We need the upright of a robot's pedestal. It stands on a 760 mm square foot plate with a 400 mm round opening in its middle, and carries a short head of the same section, which we'll cut to suit your choice. Taking the foot plate's upper face as zero, the head begins at 672 mm. Stay outside the opening and inside the 580 mm square top plate above. All joints to the neighbours are welded. The robot tips the pedestal with up to 12,000 N m in any direction, many times a minute, and its gripper works 2.6 m out, so tilt matters: at most 0.1 mrad over your length. It stands indoors, with dust and splashes. Pedestals are built for each cell, so we need far fewer than the 1,000 a year of the arm.

Tilt sets the size, so I want the material far from the middle. A square hollow section, 500 mm across with a 10 mm wall, fits round the 400 mm opening and leaves 40 mm of top plate on each side. Its second moment is about 7.6 × 10⁸ mm⁴. The tilt is 1.2 × 10⁷ × 672 / (210,000 × 7.6 × 10⁸) = 0.05 mrad, half of what is allowed, and 0.13 mm at the gripper. Stress is highest when the robot tips it diagonally, with a corner 341 mm from the middle, and even there it's only about 5.4 MPa, so plain S235 does, and it welds easily.

A stock section needs nothing but two square saw cuts, 672 mm apart. Four plates welded into a box would add four long seams, and their distortion. The corners are rounded, 30 mm outside and 20 inside. Paint follows after welding.

CAD program (FreeCAD, mm):

```python
"""Column."""

import FreeCAD as App
import Part
from FreeCAD import Vector


class Sizes:
    """The named sizes of one piece."""

    def __init__(self, side, wall, corner, height):
        self.side = side
        self.wall = wall
        self.corner = corner
        self.height = height


COLUMN = Sizes(side=500, wall=10, corner=30, height=672)


def rounded_box(length, width, r, height):
    box = Part.makeBox(length, width, height, Vector(-length / 2, -width / 2, 0))
    upright = [e for e in box.Edges if e.BoundBox.ZLength > height / 2]
    return box.makeFillet(r, upright)


height = COLUMN.height

c = COLUMN

outside = rounded_box(c.side, c.side, c.corner, height)
opening = rounded_box(c.side - 2 * c.wall, c.side - 2 * c.wall, c.corner - c.wall, height)

result = outside.cut(opening)
Part.show(result)
```
